Twelve M8 screws on a 112 mm circle clamp a cast aluminium robot link to a gear unit, at about 30 kN each, so that friction carries 1,700 N m; their 13 mm heads would sink into the casting, and this part must prevent that. It lies on a faced floor 131 mm across with an 80 mm hole in its middle and 9 mm screw holes, and since the screws are 35 mm long, pass 15 mm of casting and need 12 mm of thread, it may be up to 8 mm thick. Each arm has two such joints, which makes 200 pieces a year.

Straight under a screw head the pressure would be 30,000 N on 69 mm², about 430 MPa, far more than cast aluminium bears. One ring under all twelve heads spreads this and is quicker to place than loose washers.

I make it 130 mm outside and 92 mm inside, so that it fits the faced floor with 1 mm to spare and rests on metal all round. Its face of about 5,860 mm² brings the mean pressure down to 360,000 / 5,860 = 61 MPa. It is higher close to each head, which is why the ring is 5 mm thick and not a shim. That still leaves 15 mm of thread.

C45 is hard enough for the heads. The ring is flat, so it is laser-cut with its twelve 9 mm holes, deburred and zinc plated.

CAD program (CadQuery, mm):

```python
"""Size 50 pressure ring."""

import cadquery as cq

OUT_PCD = 112
SCREW = 8
WASHER = 5
BOLTS = 12
CLEAR = {3: 3.4, 4: 4.5, 5: 5.5, 6: 6.6, 8: 9, 10: 11, 12: 13.5}

# Radius of the faced ring under the output screws.
spot_r = OUT_PCD / 2 + SCREW + 1.5

diameter = 2 * spot_r - 1
wall = 2 * SCREW + 3

ring = (
    cq.Workplane("XY")
    .circle(diameter / 2)
    .circle(diameter / 2 - wall)
    .extrude(WASHER)
    .faces(">Z")
    .workplane(origin=(0, 0, WASHER))
    .polarArray(OUT_PCD / 2, 0, 360, BOLTS)
    .hole(CLEAR[SCREW])
)

result = ring
```
